- Part of a small friction clutch on a robot's motor shaft. A brake star must slip between two friction linings at 0.25 N m, and nowhere else.
- Three of these go into each clutch: one under the wave spring and one against each lining. All must turn with the shaft and slide along it.
- Shaft: 15 mm across, with two flats 13.8 mm apart. The lowest one rests on a shoulder 17 mm across.
- Linings and wave spring: 16 mm inside, 24 mm outside. Spring force 35 N.
- Room: 0.6 mm of height for each, 26 mm across.
- Dry; it slips when somebody pushes the stopped arm, or when power fails in motion.
- 36,000 a year.

With 36,000 flat pieces a year, one blanking stroke per piece is the obvious way, from strip that is already hard. Spring steel gives a smooth face to the lining and stays flat at 0.5 mm.

Stiffness matters most for the lowest shim. It rests on a shoulder only 17 mm across, while the spring presses on it out to 24 mm.

The bore is a 15.2 mm circle cut off by two flats 13.96 mm apart, so it follows the shaft with 0.08 mm of play on each flat and still slides. Each lining passes on half the slip torque, about 0.12 N m. The flats take it at their ends, some 2.9 mm from the middle, as a couple of about 21 N.

The outside is 24 mm, like the linings, which are thus backed over their whole width. Blanking leaves a burr round the edges of one face, and at the rim it would cut into the lining's edge. So the pieces must be tumbled until no burr stands proud. Then both faces are alike, and it can't go in the wrong way up.

The part in build123d (millimetres):

```python
"""Small clutch shim."""

from collections import namedtuple
from build123d import *

MODULE_SIZES = dict(
    name=("Large", "Small"),
    barrel_r=(58.5, 38),
    port_r=(57.5, 37.3),
    blend=(7, 7),  # between barrel and port
    mouth=(-62.6, -47.2),  # output end of the housing
    shoulder=(62.6, 44.8),  # end of the port, where its flat ring starts
    rim=((11, 43, 62), (5, 24.5, 42)),  # height of the lid's seat at the back, in the middle and at the port
    room_r=(54.6, 34.7),  # inside the barrel, on the web
    web=(4, 3),  # wall between gear and motor
    window=((-6, 32, 18), (-5, 21, 14)),  # wire way into the port: from, to, width
    boss=((47, 8, 14), (26.5, 6.4, 11)),  # of the gear screws: inner radius, width, height
    lid_top=(71, 55.5),
    lid_round=(8, 9),
    lid_draft=(1.5, 2),
    lid_screw=(12, 6),  # M3
    lid_floor=(3, 1.5),  # under the screws' seals
    gear_face=(-54, -41),  # output face of the gear
    gear_seat=(-20, -17.5),  # its flexspline flange, on the web
    gear_r=(55, 35),
    gear_grip=(22, 14),  # outer ring and flexspline flange
    gear_screws=((12, 51, 4, 30), (9, 32, 3, 20)),  # count, radius, thread, length
    race_r=(42.5, 25.5),  # crossed rollers
    rollers=((36, 5), (28, 3.5)),  # count, diameter
    teeth_r=(31.4, 17.8),
    cam_width=(9, 6),
    flange_screws=((12, 35.75, 4, 12), (8, 22, 3, 10)),
    face_seal=(64, 37),  # bore of the O-ring between toothed ring and output flange, inside the screws
    flange_web=(5, 4),
    seal_r=(48.5, 30),  # land of the lip seal
    shaft_seal=((11, 14, 4), (7, 10, 3)),  # between motor shaft and output flange: radii, width
    flange_hub=(8, 6),  # seat of the wire tube
    wear_collar=(1.6, 1),
    stator_r=(35, 25),
    stack=(18, 8),
    winding=(5, 4),  # height of the end windings
    gap_r=(25.5, 17.5),  # stator bore
    rotor_bore=(15, 10),  # radius
    cup_wall=(3.5, 2.5),  # round the stator
    cup_top=(16, 4.5),
    pilot=(3.5, 2.5),  # of the end shield in the cup
    bearing=(("6805", 12.5, 14.42, 18.5, 7), ("6803", 8.5, 9.94, 13, 5)),  # radii of bore, inner ring and outside, width
    shaft_end_r=(11.5, 7.5),  # seats of wave generator and brake star
    sleeve_r=(14, 9.5),  # between wave generator and front bearing
    shaft_bore=(9.5, 6),  # radius
    tube=((7, 8.5), (3.75, 5)),  # radii of the wire tube
    tube_bearing=(("6703", 11.5, 4), ("6700", 7.5, 4)),  # under the output encoder: outer radius, width
    star=((6, 28), (4, 18)),  # arms, tip radius
    clutch=(150, 35),  # newtons of its wave spring, as fitted
    preload_free=(3, 1.8),  # height of the wave spring
    code_r=(20.5, 13),  # encoder rings
    post_r=(49, 31),  # circle of standoffs and lid screws
    posts=((45, 135, 225, 315), (60, 180, 300)),
    board_r=(53.5, 34.6),
    flat=(41, 27.5),  # the board ends here, so that wires pass
    bays=(((0, 90, 270), 28), ((0, 120, 240), 17.2)),  # of the heat-sink plate: directions, distance
    reader_angle=(90, 120),  # output encoder
    guide_angle=(225, 300),  # foot of the wire guide
    bridge=((22, 7.5, 7), (14, 5, 5)),  # row of six transistors: x, pitch, width
    plugs=((("Nano-Fit", 270, 36, 6), ("PH", 270, 36, -6), ("Nano-Fit", 0, 36.5, -5), ("PH", 0, 36.8, -16.5), ("MR30", 0, 36.5, 5.5), ("ZH", 90, 38, 16)),
           (("Nano-Fit", 240, 24, 1.2), ("PH", 240, 24, -8.8), ("Nano-Fit", 0, 23, -4.7), ("PH", 0, 23, -14.6), ("VH", 0, 22.4, 5.4), ("ZH", 120, 24, 10), ("XH", 240, 24, 9))),  # from J1: series, bay, distance, aside
    amps=((8, 8.2), (4, 2.4)),  # handed on to the next joint, and in the motor
    torque=((67, 150), (7.8, 28)),  # the gear's life rating and the joint's peak, N m; the gears bear 108 and 11 on average, and the motors lift 95 and 18 without end
)
LARGE, SMALL = map(namedtuple("Module", MODULE_SIZES)._make, zip(*MODULE_SIZES.values()))
CLUTCH_FACE = (0.5, 4.5)
SHIM = 0.5
SHAFT_FLAT = 0.6
UP = (Align.CENTER, Align.CENTER, Align.MIN)
j = SMALL

with BuildPart() as shim:
    with BuildSketch() as bore:
        Circle(j.shaft_end_r + 0.1)
        Rectangle(2 * (j.shaft_end_r - SHAFT_FLAT + 0.08), 3 * j.shaft_end_r, mode=Mode.INTERSECT)
    Cylinder(j.shaft_end_r + CLUTCH_FACE[1], SHIM, align=UP)
    extrude(bore.sketch, SHIM, mode=Mode.SUBTRACT)

result = shim.part
```
